- Turns treading into torque: joins a shaft to the pin that carries a pedal arm, 127 mm away.
- Sideways places are from the machine's middle plane.
- Shaft end: a square with 2° taper on each side, 16 mm across at its small end, 88 mm out, and growing inwards. Beyond it is an M10 thread that ends at 103 mm.
- A serrated flange nut, 22 mm across and 10 mm high, draws the crank on. A dust cap for a 25 mm hole covers it.
- Pin: Ø16 stud, 12 mm long, with a collar that seats 105 mm out.
- Room: covers reach 53 mm at the shaft and 75 mm further out; the pedal arm's inner face is at 123 mm.
- Load: 1.36 kN on the pin, 138 mm out, in any direction.
- 40,000 a year; both sides use the same part.

A deep boss, a slim arm and an eye in one piece call for a drop forging, and 40,000 a year pays for the dies. S355 forges well and lets the pin be welded in.

The arm runs midway between cover and pedal arm, 99 mm out and 12 mm thick, which leaves 18 mm on each side. It tapers from 30 to 22 mm in width. Where the corner beside the boss runs out, 1.36 kN x 105 mm over about 1,500 mm³ gives 95 MPa of bending. The load also stands 39 mm outside the arm's middle and twists it: 1.36 kN x 39 mm over about 1,020 mm³ gives 52 MPa of shear. Even if both peaks fell on one spot, √(95² + 3 x 52²) = 131 MPa, 37% of S355's yield of 355 MPa.

Treading brings this load back at every turn, though, so fatigue sets the limit. As the foot's weight comes and goes, the stress swings by ±66 MPa about a mean of 66 MPa, and a corner of 3 mm radius raises the swing about 1.4 times, to ±92 MPa. With its forged skin, S355 stands about 0.3 of its strength of 470 MPa, ±140 MPa, which this mean lowers to about ±120 MPa. So the arm holds with nearly a quarter of that to spare. A sharp corner would about double the swing, to ±130 MPa, and the arm would crack in time.

The boss runs inwards to 71 mm, so it grips 17 mm of the square's length. Its sides have 6° of draft and still leave nearly 5 mm of metal outside the square's corners, and about 3.5 mm on the rounded end face.

The nut sits in a 25 mm well, 14 mm deep, which hides nut and thread and takes the cap. The well is milled, the pin's hole reamed, and the square broached and then tapered. The parting is flat, through the middle of the arm.

Where the arm meets the boss and the eye, the inner corners have a radius of 3 mm; in a sharp corner steel laps in the die, and cracks can start there. The outer edges have 1.5 mm. The boss stands on a disc 50 mm across, so that its corner runs out on a flat all round. Disc, arm and eye are flush, as a low step between them would leave no room for the radius.

The model, in FreeCAD:

```python
"""Crank."""

from math import radians, tan

import FreeCAD as App
import Part
from FreeCAD import Vector

PRESS_FIT = 0.01
SHAFT_SQUARE = 16
SQUARE_TAPER = 2
SQUARE_END = 88
THROW = 127
CRANK_FACE = 105
PIN_D = 16
PIN_EYE = 12
CORNER_R, EDGE_R = 3, 1.5  # the forging's inner corners and outer edges
CRANK_BACK, NUT_SEAT, NUT_WELL = 71, 91, 25  # the crank's boss, with its nut sunk in; its arm runs midway between cover and pedal arm


def inset(points, by):
    """The corners of an anticlockwise polygon, moved in."""
    points = [Vector(*p) for p in points]
    normals = [Vector(a.y - b.y, b.x - a.x, 0).normalize() for a, b in zip(points, points[1:] + points[:1])]
    return [p + (m + n) * (by / (1 + m.dot(n))) for p, m, n in zip(points, normals[-1:] + normals, normals)]


def tier(corners, levels):
    """A drafted body through levels (inset, height)."""
    wires = []
    for by, z in levels:
        points = [Vector(p.x, p.y, z) for p in inset(corners, by)]
        wires.append(Part.makePolygon(points + points[:1]))
    return Part.makeLoft(wires, True, True)


def edges_in(shape, low, high):
    """The edges whose centres lie in the box from low to high."""
    box = App.BoundBox(*low, *high)
    return [e for e in shape.Edges if box.isInside(e.CenterOfMass)]


def square_at(x):
    """The taper square's width, x out from the machine's middle plane (not along the arm)."""
    return SHAFT_SQUARE + 2 * (SQUARE_END - x) * tan(radians(SQUARE_TAPER))


def forging_half():
    """Disc, arm and eye on one side of the parting, flush and rounded."""
    half = PIN_EYE / 2
    disc = Part.makeCone(25, 25 - half * tan(radians(6)), half)
    eye = Part.makeCone(15, 15 - half * tan(radians(7)), half)
    eye.rotate(Vector(0, 0, 0), Vector(0, 0, 1), 180)  # turned so that its seam lies inside the arm
    eye.translate(Vector(THROW, 0, 0))
    arm = tier([(0, -15), (THROW, -11), (THROW, 11), (0, 15)], [(0, 0), (0.75, half)])
    body = disc.fuse([eye, arm]).removeSplitter()
    corners = edges_in(body, (0, -20, 1), (THROW, 20, half - 1))  # the four upright edges beside the arm
    body = body.makeFillet(CORNER_R, corners)
    return body.makeFillet(EDGE_R, [e for e in body.Edges if e.CenterOfMass.z > half - 0.01])


def crank_forging():
    """z = 0 is the parting, in the middle of the arm."""
    half = PIN_EYE / 2
    depth = CRANK_FACE - CRANK_BACK - half
    boss = Part.makeCone(20 - depth * tan(radians(6)), 20, depth, Vector(0, 0, -depth))
    boss = boss.makeFillet(EDGE_R, [e for e in boss.Edges if e.CenterOfMass.z < 0.01 - depth])
    upper = forging_half()
    body = upper.fuse(upper.mirror(Vector(0, 0, 0), Vector(0, 0, 1))).removeSplitter()
    body = body.fuse(boss).removeSplitter()
    foot = edges_in(body, (-1, -1, -half - 1), (1, 1, 1 - half))  # the circle where the boss stands on the disc
    return body.makeFillet(CORNER_R, foot)


def crank_square(x):
    """The taper hole's width, as the nut draws it tight."""
    return square_at(x) - 2 * PRESS_FIT


parting = CRANK_FACE - PIN_EYE / 2

squares = []
for x in (CRANK_BACK, NUT_SEAT):
    a, z = crank_square(x) / 2, x - parting
    squares.append(Part.makePolygon([Vector(-a, -a, z), Vector(a, -a, z), Vector(a, a, z), Vector(-a, a, z), Vector(-a, -a, z)]))
taper_hole = Part.makeLoft(squares, True)
nut_well = Part.makeCylinder(NUT_WELL / 2, 20, Vector(0, 0, NUT_SEAT - parting))
pin_hole = Part.makeCylinder(PIN_D / 2, 20, Vector(THROW, 0, -10))

result = crank_forging().cut(taper_hole).cut(nut_well).cut(pin_hole)
Part.show(result)
```
